This part carries the motor and crank that raise a fighting robot's ramp. Coordinates in mm: X forward and Y up from the crank's axis, depth from the motor's mounting face.

- Floor: 3 mm sheet at Y −35.5, reached from below. Lid at Y 60.5; front panel at X 42.
- Crank bush: 18 outside, 9 long behind a 24 flange, which faces away from the motor.
- Worm gear motor: shaft at (−32.2, 27); M4 threads at X −67.2 and −19.2, Y 12 and 42. A clutch shaft with a 20 mm flange is already on it when it is fitted.
- A second bearing plate, 40 deep, is held by M5 screws at (−42, −12), (−50, 36) and (10, 40).
- Two switch plates on the motor's side: M3 screws at (−25.4, −3.1), (−11.4, −27.3), (20, −21.8) and (24.9, 5.8).
- Cable clips: M4 at (−60, 0) and (−59, 27).
- In a jam the rod pushes on the crank with 743 N, 32 deep.
- Quantity: one.

Everything here shares one plane, so a flat plate is enough: 6061-T6, 10 mm thick, laser-cut to 104 × 83.5 mm. The thickness holds the bush's 9 mm barrel. It also lets the plate stand on its edge, because an M3 thread in the foot keeps 3.5 mm of metal on each side.

Four such threads, spread over 54 mm, take screws from below the floor. The jammed rod acts 27 mm to one side of that row. Taken as level, 743 N gives 186 N of direct shear per screw and 743 × 27 × 27 / 1,620 = 334 N across the row from twisting. Together that is √(186² + 334²) = 382 N of shear on an end screw, before the pull from tipping.

The motor arrives with its clutch shaft fitted, so the hole for it is 23 mm and the 20 mm flange passes through. The motor's screws are countersunk on the far face, out of the gears' way. The crank's bore is cut small and reamed for the bush, and the other holes are drilled in the same jig to keep the gear centres. A 20 mm window saves 8 g.

CAD program (FreeCAD, mm):

```python
"""Lift bracket."""

import math
import FreeCAD as App
import Part
from FreeCAD import Vector

SHEET = 3
GROUND = 8  # the robot's ground clearance
DECK = GROUND + SHEET
CLEARANCE = {3: 3.4, 4: 4.5, 5: 5.5, 6: 6.6}
COUNTERSINK = {3: 6.72, 4: 8.96}  # ISO 10642
WORM_BOX_L = 58  # gearbox length
WORM_END = 18  # from the shaft to the gearbox's far end
WORM_HX = 48  # fixing holes, along the gearbox
WORM_HY = 30  # fixing holes, across
LEAD_IN = 0.5
BLIND_DEPTH = 9.5  # depth at full diameter of a blind tapped hole
MODULE = 1
PINION_TEETH = 19
CRANK_Z = GROUND + 38.5
LIFT_PLATE = 10
CRANK_TRAVEL = 120
CRANK_TEETH = 65
CRANK_BUSH = (12, 18, 12, 24)  # bore, outside, length, flange
WORM_WAY = 140
PINION_WAY = 23
WORM_CENTRES = MODULE * (PINION_TEETH + CRANK_TEETH) / 2
WORM_X, WORM_Y = (WORM_CENTRES * part(math.radians(WORM_WAY)) for part in (math.cos, math.sin))
WORM_HOLES = [(WORM_END - WORM_BOX_L / 2 + x * WORM_HX / 2, y * WORM_HY / 2) for x in (-1, 1) for y in (-1, 1)]
STEADY_SCREWS = [(-42, -12), (-50, 36), (10, 40)]
BRACKET_WINDOW_AT = (-1, 28)
BRACKET_WINDOW = 20
CAM_REST, CAM_LEAD = 220, 10  # a switch trips so far before the cam's nose points at it, and stays open for 30 degrees
SWITCH_RADIUS, SWITCH_SHIFT = 23.5, 4
SLIDER_SCREWS = 28
LIFT_OUTLINE = [(-47, DECK - CRANK_Z), (20, DECK - CRANK_Z), (31, -24), (31, 12), (15, 48), (-73, 48), (-73, -3)]
LIFT_FEET = [-40, -22, -4, 14]
CLIP_SCREWS = [(-60, 0), (-59, 27)]  # for the leads of the switches and of the motor
SIDES = (-1, 1)


def slider(angle, shift):
    """Places a limit switch, turned about the crank's axis."""
    turn = App.Placement(Vector(0, 0, 0), App.Rotation(Vector(0, 0, 1), angle))
    return turn * App.Placement(Vector(shift, -SWITCH_RADIUS, 0), App.Rotation(Vector(0, 1, 0), 180))


SLIDERS = [  # lower and upper limit, about the crank's axis
    slider(CAM_REST - CAM_LEAD + 90, SWITCH_SHIFT),
    slider(CAM_REST + CRANK_TRAVEL + CAM_LEAD + 90, -SWITCH_SHIFT),
]
SLIDER_HOLES = [tuple(place.multVec(Vector(side * SLIDER_SCREWS / 2, 0, 0)))[:2] for place in SLIDERS for side in SIDES]


def hole(d, x, y):
    """A cylinder through the plate."""
    return Part.makeCylinder(d / 2, LIFT_PLATE, Vector(x, y, 0))


def countersink(d, sink, x, y):
    """A 90 degree cone that widens a hole to the diameter sink at the plate's top."""
    depth = (sink - d) / 2
    return Part.makeCone(d / 2, sink / 2, depth, Vector(x, y, LIFT_PLATE - depth))


outline = [Vector(x, y, 0) for x, y in LIFT_OUTLINE]
bracket = Part.Face(Part.makePolygon(outline + outline[:1])).extrude(Vector(0, 0, LIFT_PLATE))

cuts = [
    hole(CRANK_BUSH[1], 0, 0),
    countersink(CRANK_BUSH[1], CRANK_BUSH[1] + 2 * LEAD_IN, 0, 0),
    hole(PINION_WAY, WORM_X, WORM_Y),
]
for x, y in WORM_HOLES:
    cuts.append(hole(CLEARANCE[4], WORM_X + x, WORM_Y + y))
    cuts.append(countersink(CLEARANCE[4], COUNTERSINK[4], WORM_X + x, WORM_Y + y))
cuts.append(hole(BRACKET_WINDOW, *BRACKET_WINDOW_AT))
cuts += [hole(5, x, y) for x, y in STEADY_SCREWS]
cuts += [hole(4, x, y) for x, y in CLIP_SCREWS]
cuts += [hole(3, x, y) for x, y in SLIDER_HOLES]
for x in LIFT_FEET:
    cuts.append(Part.makeCylinder(3 / 2, BLIND_DEPTH, Vector(x, DECK - CRANK_Z, LIFT_PLATE / 2), Vector(0, 1, 0)))

result = bracket.cut(cuts)
Part.show(result)
```
